- Holds a robot column's 3 mm ABS side cover at its distance from the structural plate behind it.
- Datum: the plate's outer face. The cover's inner face lies 26 mm out and parallel to it.
- Each side has three such places. At two, an M4 button-head screw, its head 7.6 mm across, passes through a 4.5 mm hole in the cover into the plate. At the third, a 4 mm pin stands 18 mm out of the plate and only locates the cover.
- The cover comes off for service, and nothing loose may fall out with it.
- Indoors; the load is the screw's clamping force and people leaning on the cover.
- 300 a year.

One piece can serve both the screws and the pins if its bore suits each. A 4.3 mm bore passes an M4 screw, and slides over the 4 mm pin with 0.3 mm of play. That is only 0.15 mm each way, and a formed cover is out by more. So the plate must place the posts, not the cover: glue the cover to them while they sit on the plate's screws and pin, or on a jig with the same places.

The post is 26 mm long, the full gap, so the screw clamps cover, post and plate solidly and can't dish the ABS. At 16 mm outside it has about 186 mm² of end face: a screw tightened to 1 kN presses it with 5 MPa, and the same face gives the adhesive room. Bonded to the cover, it comes away with it.

The weak spot is the ABS under the screw's head, which bears on only 29 mm²: 1 kN would press it with 34 MPa, near its yield, and it would creep. Tighten the screws to 0.25 N m, about 0.3 kN, which leaves some 10 MPa there and under 2 on the post.

Printed PA12 needs no mould. A bore this narrow and deep can come out 0.2 to 0.3 mm tight, though, which would use up the play, so run a 4.3 mm drill through each post before it is glued. It stays unpainted, as nobody sees it.

The model, in build123d:

```python
"""Shell post."""

from build123d import *

FORMED_T = 3
OUTER_X = 63
OUTER_T = 12
COLUMN_X = 104
ADD = Mode.ADD
CUT = Mode.SUBTRACT
X, Y, Z = Vector(1, 0, 0), Vector(0, 1, 0), Vector(0, 0, 1)


def disc(d, *centres):
    with BuildSketch() as s:
        with Locations(*(centres or [(0, 0)])):
            Circle(d / 2)
    return s.sketch


def pad(along, a, b, *outlines, mode=ADD):
    """Extrudes outlines from a to b along "x" (drawn in y, z), "y" (in x, z), "z", or the z of a location."""
    if isinstance(along, str):
        plane, way = {"x": (Plane.YZ.offset(min(a, b)), X), "y": (Plane.XZ.offset(-min(a, b)), Y), "z": (Plane.XY.offset(min(a, b)), Z)}[along]
    else:
        plane, way = Plane(along).offset(min(a, b)), Plane(along).z_dir
    with BuildSketch(plane) as s:
        for outline in outlines:
            add(outline)
    extrude(s.sketch, amount=abs(b - a), dir=way, mode=mode)


def pocket(along, a, b, *outlines):
    pad(along, a, b, *outlines, mode=CUT)


def drill(along, a, b, d, *centres):
    pocket(along, a, b, disc(d, *centres))


bore = 4.3
outside = 16
height = COLUMN_X - FORMED_T - OUTER_X - OUTER_T

with BuildPart() as p:
    pad("z", 0, height, disc(outside))
    drill("z", 0, height, bore)

result = p.part
```
